The output shaft of a wheel gearbox carries three planets and drives the wheel. Zero is the gearbox's mounting face; positive runs inward.

- Wheel hub: 20 mm bore, from −40 mm, with a 6 x 6 x 28 key and an M6 end screw.
- Lip seal for a 24 mm track, from −3 to 4 mm.
- Bearing 25 x 52 x 15, front face at 7 mm, locates the shaft. Bearing 40 x 68 x 9, front face at 66 mm, floats in its seat.
- Planets: 23.4 mm over the tips, 20.6 mm wide, from 38.6 mm, on a 21.6 mm orbit. They turn on 10 mm pins, with a 0.8 mm washer at each end, recessed 0.3 mm.
- Ring-gear bore: 63 mm.
- Housing: its bore narrows to 52 mm ahead of 28 mm.
- A 23.4 mm sun enters from behind, to 38.2 mm. A thrust button, stem 8 x 5 mm, faces it at 37.6 mm; its head is 1.6 mm thick.
- Another carrier turns behind 80.2 mm.
- Loads: 40 Nm continuous, 112 Nm peak; 900 N across the shaft at −20 mm.
- 2,000 a year.

A separate planet cage would need a joint good for 112 Nm, so shaft and cage are cut as one from tempered 42CrMo4 bar. It is turned and milled, induction hardened under the seal only, then ground. Torsion in the 20 mm end is 71 MPa at peak, before the keyway's effect, and bending at its shoulder is 18 MPa.

The cage is 61 mm wide, which leaves 1 mm to the ring gear. Three windows, 30 mm wide, let the planets in from the side. Each pin sits in both cheeks, about 5 mm deep in each, and is pressed from behind against a floor. Because the pins overlap the 40 mm rear journal, 12.4 mm ways are cut into it for them.

The seal's track is 24 mm, so the 25 mm bearing slides over it without scratching it. A 31 mm shoulder and a circlip groove fix the front bearing on the shaft. The 25 mm rear bore admits the sun and ends in the button's seat at 36 mm.

The model, in CadQuery:

```python
"""Output shaft."""

import math
import cadquery as cq

TIGHT = 0.01  # k5 under a bearing
PRESS = 0.02
LEAD = 0.5  # lead-in chamfer
MOUTH, CENTRE_LEAD = 0.3, 1  # lead-in of a reamed hole, and of a centre hole
REAM_STOCK, REAM_ROOM = 0.2, 0.6
RELIEF_W, RELIEF_DEPTH = 1.5, 0.25  # run-out for the wheel at a ground shoulder
EDGE = 0.2  # broken edge
PITCH = {2.5: 0.45, 3: 0.5, 5: 0.8, 6: 1, 10: 1}  # by thread size; this shaft has only the M6
OUT_HOUSING_L = 28
SHAFT_D, SHAFT_L = 20, 40  # 20 h7 with a DIN 6885 key
KEY_W, KEY_L, KEY_DEPTH, KEY_START = 6, 28, 3.5, 4
MODULE = 0.9
NEEDLE_L = 10
OUT_ROWS = 2
WASHER_T = 0.8
WASHER_SEAT = 0.3
END_FLOAT = 0.2
PLANETS = 3
OUT_SUN_TEETH, OUT_PLANET_TEETH, OUT_FACE = 24, 24, OUT_ROWS * NEEDLE_L + 2 * WASHER_SEAT  # 4:1
OUT_ORBIT = MODULE * (OUT_SUN_TEETH + OUT_PLANET_TEETH) / 2
PIN_D = 10
PIN_HOLE_D = 9.98
OUT_PIN_L = 32
PIN_SINK = 0.3
PIN_VENT_D = 6
PIN_WAY_D = 12.4
CAGE_D, CAGE_BORE, CHEEK_T, CAGE_WALLS, WINDOW_R = 61, 25, 9, 15.4, 4.2
OUT_WINDOW_W = 30
OUT_CAGE_L = OUT_FACE + CAGE_WALLS
BUTTON_T = 1.6
BUTTON_STEM_D = 8
BUTTON_STEM_L = 5
BUTTON_GAP = 0.6  # to the output sun: a thrust on the shaft meets the 6205's circlips before it reaches the floating carrier
OUT_BEARING = (25, 52, 15)
CAGE_BEARING = (40, 68, 9)
OUT_SEAL = (24, 47, 7)
OUT_SHAFT_CLIP = (25, 23.9, 1.2, 1.3, 3)
CAGE_CLIP = (40, 37.5, 1.75, 1.85, 4.4)
TRACK_X, JOURNAL_X, SHOULDER_D, END_TAP_D, END_TAP_DEPTH = -4, 3.5, 31, 6, 16
FRONT_BEARING_X = 7
CAGE_GAP = 1
CAGE_SHOULDER_D, CAGE_SHOULDER_L, CAGE_HUB_L = 46, 1, 13.5
SHOULDER_X = FRONT_BEARING_X + OUT_BEARING[2]
OUT_CAGE_X = OUT_HOUSING_L + CAGE_GAP
OUT_CAGE_END_X = OUT_CAGE_X + OUT_CAGE_L
REAR_BEARING_X = OUT_CAGE_END_X + CAGE_SHOULDER_L
CAGE_CLIP_X, OUT_SHAFT_END_X = REAR_BEARING_X + CAGE_BEARING[2], REAR_BEARING_X + CAGE_HUB_L
OUT_SUN_X = OUT_CAGE_X + CHEEK_T + END_FLOAT


def polar(radius, degrees):
    return radius * math.cos(math.radians(degrees)), radius * math.sin(math.radians(degrees))


def circle_of(pcd, count, start=0):
    return [polar(pcd / 2, start + 360 * k / count) for k in range(count)]


def half_section(points):
    outline = [(p[0] / 2, p[1]) for p in points]
    sketch = cq.Sketch().polygon(outline + outline[:1])
    for d, z, size in (p for p in points if len(p) == 3):
        corner = sketch.reset().vertices(cq.selectors.NearestToPointSelector((d / 2, z, 0)))
        sketch = corner.chamfer(size) if size > 0 else corner.fillet(-size)
    return sketch.reset()


def turned(points):
    """The half section, revolved about the z axis."""
    return cq.Workplane("XZ").placeSketch(half_section(points)).revolve(360, (0, 0, 0), (0, 1, 0))


def band(inner, outer, z0, z1):
    """The half section of a plain ring."""
    return [(inner, z0), (outer, z0), (outer, z1), (inner, z1)]


def cut_relief(body, journal_d, z):
    return body.cut(turned(band(journal_d - 2 * RELIEF_DEPTH, journal_d + 1, z, z + RELIEF_W)))


def face_at(z, looks=1):
    """The face at z that looks along +z or -z, with x and y as the piece's."""
    return lambda x, y: cq.Location((x, y, z), (1, 0, 0), 0 if looks > 0 else 180)


def drill_point(d):
    """The height of a 140 degree point."""
    return d / 2 * math.tan(math.radians(20))


def drill(body, face, places, d, depth, point=False, lead=0):
    """Holes into a face, with a lead-in chamfer if one is given; the floor is flat, or a drill's point if point is set."""
    mouth = [(d, -lead), (d + 2 * lead, 0)] if lead else [(d, 0)]
    tool = turned([(0, -depth - point * drill_point(d)), (d, -depth), *mouth, (0, 0)]).val()
    for p in places:
        body = body.cut(cq.Workplane(obj=tool.moved(face(*p))))
    return body


def tap_blind(body, face, places, d, depth):
    """A thread of that depth in a core hole that goes three pitches deeper."""
    body = drill(body, face, places, d, depth)
    return drill(body, face, places, d - PITCH[d], depth + 3 * PITCH[d], point=True)


def ream_blind(body, face, places, d, depth):
    """Reamed to that depth, in a hole that is drilled a little smaller and deeper."""
    body = drill(body, face, places, d, depth, lead=MOUTH)
    return drill(body, face, places, d - REAM_STOCK, depth + REAM_ROOM, point=True)


def cut_keyway(body, shaft_d, z, length):
    """DIN 6885 with a P9 width, on the -x side of a shaft."""
    keyway = (
        cq.Workplane("YZ", origin=(KEY_DEPTH - shaft_d / 2, 0, z + length / 2))
        .slot2D(length, KEY_W - PRESS, 90)
        .extrude(-KEY_DEPTH)
    )
    return body.cut(keyway)


def window_height(face):
    return face + 2 * (WASHER_T - WASHER_SEAT) + END_FLOAT


def cut_cage(body, z, face, width, orbit, pin_length):
    """Three planet windows in a cage that begins at z, and the pin holes, whose floors stop the pins."""
    window = (
        cq.Workplane("YZ", origin=(window_floor(width), 0, z + CHEEK_T + window_height(face) / 2))
        .rect(width, window_height(face))
        .extrude(CAGE_D / 2)
        .edges("|X")
        .fillet(WINDOW_R)
    )
    for k in range(PLANETS):
        body = body.cut(window.rotate((0, 0, 0), (0, 0, 1), 360 * k / PLANETS))
    rear, places = face_at(z + face + CAGE_WALLS), circle_of(2 * orbit, PLANETS)
    body = drill(body, rear, places, PIN_HOLE_D, PIN_SINK + pin_length - REAM_ROOM, lead=MOUTH)
    body = drill(body, rear, places, PIN_D - REAM_STOCK, PIN_SINK + pin_length)
    return drill(body, rear, places, PIN_VENT_D, face + CAGE_WALLS)


def window_floor(width):
    """From the axis; neighbouring windows overlap there, so that no skin is left between them."""
    return width / 2 * math.tan(math.radians(30)) - 3


BUTTON_SEAT_X = OUT_SUN_X - BUTTON_GAP - BUTTON_T
OUT_SHAFT = [  # the seal's track is smaller than the bearing's bore, which passes it without touching
    (0, -SHAFT_L), (SHAFT_D - TIGHT, -SHAFT_L, 1), (SHAFT_D - TIGHT, TRACK_X), (OUT_SEAL[0], TRACK_X, 1), (OUT_SEAL[0], JOURNAL_X),
    (OUT_BEARING[0] + TIGHT, JOURNAL_X + 1), (OUT_BEARING[0] + TIGHT, SHOULDER_X), (SHOULDER_D, SHOULDER_X, EDGE), (SHOULDER_D, OUT_CAGE_X, -1),
    (CAGE_D, OUT_CAGE_X, LEAD), (CAGE_D, OUT_CAGE_END_X, LEAD), (CAGE_SHOULDER_D, OUT_CAGE_END_X), (CAGE_SHOULDER_D, REAR_BEARING_X, EDGE),
    (CAGE_BEARING[0] + TIGHT, REAR_BEARING_X), (CAGE_BEARING[0] + TIGHT, OUT_SHAFT_END_X, LEAD), (CAGE_BORE, OUT_SHAFT_END_X, LEAD),
    (CAGE_BORE, BUTTON_SEAT_X), (0, BUTTON_SEAT_X)]
OUT_SHAFT_GROOVE_Z = FRONT_BEARING_X - OUT_SHAFT_CLIP[3]

shaft = (
    turned(OUT_SHAFT)
    .cut(turned(band(OUT_SHAFT_CLIP[1], SHOULDER_D, OUT_SHAFT_GROOVE_Z, FRONT_BEARING_X)))
    .cut(turned(band(CAGE_CLIP[1], CAGE_SHOULDER_D, CAGE_CLIP_X, CAGE_CLIP_X + CAGE_CLIP[3])))
)
shaft = cut_relief(shaft, OUT_BEARING[0], SHOULDER_X - RELIEF_W)
shaft = cut_relief(shaft, CAGE_BEARING[0], REAR_BEARING_X)
shaft = drill(shaft, face_at(OUT_SHAFT_END_X), circle_of(2 * OUT_ORBIT, PLANETS), PIN_WAY_D, OUT_SHAFT_END_X - OUT_CAGE_END_X)  # the pins' way past the hub
shaft = cut_cage(shaft, OUT_CAGE_X, OUT_FACE, OUT_WINDOW_W, OUT_ORBIT, OUT_PIN_L)
shaft = cut_keyway(shaft, SHAFT_D, KEY_START - SHAFT_L, KEY_L)
shaft = ream_blind(shaft, face_at(BUTTON_SEAT_X), [(0, 0)], BUTTON_STEM_D, BUTTON_STEM_L + 1)
shaft = tap_blind(shaft, face_at(-SHAFT_L, -1), [(0, 0)], END_TAP_D, END_TAP_DEPTH)
shaft = drill(shaft, face_at(-SHAFT_L, -1), [(0, 0)], END_TAP_D, 2, lead=CENTRE_LEAD)

result = shaft
```
